Two grooved pulleys lead a 0.8 mm cable across the palm of an artificial hand. They are 8 mm in diameter and turn on 2 mm steel pins that are pressed into the frame at one end only, nominally 27.5 mm apart. Each pulley turns the cable through 90°, so a pull of 167 N draws the free ends of the pins toward each other. When the cable goes slack it can climb out of the grooves. Design the piece that ties the pins together and shuts the cable in. It lies on the pulleys' inner rings, which stand 0.3 mm proud of the outer ones, and the pins reach 1.5 mm beyond those rings. The distance between the pins scatters by about 0.1 mm. One is needed per hand, 100 a year.

A flat link does both jobs: it is a strut between the pins and a lid over the grooves. It is laser-cut from 6061-T6 sheet, then drilled and reamed.

- **Outline:** a slot shape 8.4 mm wide stands 0.2 mm over the pulleys' rims all round. The gap to the outer rings is 0.3 mm, too narrow for a 0.8 mm cable.
- **Thickness:** 1.5 mm, flush with the pin ends. If the link took the whole 167 N, the section beside the larger hole would see 167 / (6.2 × 1.5) = 18 MPa.
- **Holes:** two press fits would force the pins to the link's own distance. So one hole is reamed to 1.98 mm and pressed on. The other is 2.2 mm and filled with retaining compound, which takes up the scatter and sets without strain.

The model, in CadQuery:

```python
"""Cross keeper."""

import cadquery as cq

PRESS = -0.02
CARRIAGE_Y = (-26.5, 15)
PULLEY_R = 3.5
IDLER_PIN = 2
KEEPER_T = 1.5
KEEPER_R = 4.2
KEEPER_PLAY = 0.2  # its second hole takes up the scatter of the pins' distance, and is filled with retaining compound

x = (CARRIAGE_Y[1] - 2 * PULLEY_R) - (CARRIAGE_Y[0] + 2 * PULLEY_R)

result = (
    cq.Workplane("XY")
    .center(x / 2, 0)
    .slot2D(x + 2 * KEEPER_R, 2 * KEEPER_R)
    .extrude(KEEPER_T)
    .faces(">Z")
    .workplane(origin=(0, 0, KEEPER_T))
    .hole(IDLER_PIN + PRESS)
    .pushPoints([(x, 0)])
    .hole(IDLER_PIN + KEEPER_PLAY)
)
```
